- A servo rotor is balanced by drilling small holes into a ring at each end of its magnet core. This is that ring; two a motor, 40,000 a year.
- Shaft seat: 8.012 mm. The ring is pressed on from the rear and lies against the core's end.
- The front ring fills the 2.4 mm between the core and a shaft collar 11.6 mm across.
- Core and magnets are 18.2 mm across, and turn in a 19 mm bore.
- At least 0.5 g mm of unbalance must be correctable at each end.
- It must not carry the magnets' flux from pole to pole.
- 5,000 rpm, about 100 °C.

The ring needs weight to drill away and must not be magnetic. Steel would short the magnets at their ends, and aluminium gives a third of the correction per hole. Brass C360 does both jobs and turns fast, so the ring is bored and parted from bar.

It is 2.4 mm thick, to fill the gap at the collar, and 17.6 mm across. That keeps it inside the magnets' circle and 0.7 mm off the 19 mm bore. A hole 2 mm wide and 1.5 mm deep at a radius of 7.5 mm removes 0.04 g, or 0.3 g mm, so two neighbouring holes make the required correction.

The 8 mm bore gives 0.012 mm of press. Brass grows more than steel, and 80 K of heating takes away about 0.006 mm of that, so the ring is also bonded to the core. The edges of the face that goes on first have 0.3 mm chamfers, which lead the bore onto the shaft.

The model, in CadQuery:

```python
"""Balance ring."""

import cadquery as cq

LEAD_IN = 0.3
CORE_SEAT_D = 8
END_RING_D, END_RING_T = 17.6, 2.4


def ring(outside, inside, height):
    return cq.Workplane("XY").circle(outside / 2).circle(inside / 2).extrude(height)


# The balancing holes differ from rotor to rotor and are left off
result = ring(END_RING_D, CORE_SEAT_D, END_RING_T).faces(">Z").edges().chamfer(LEAD_IN)
```
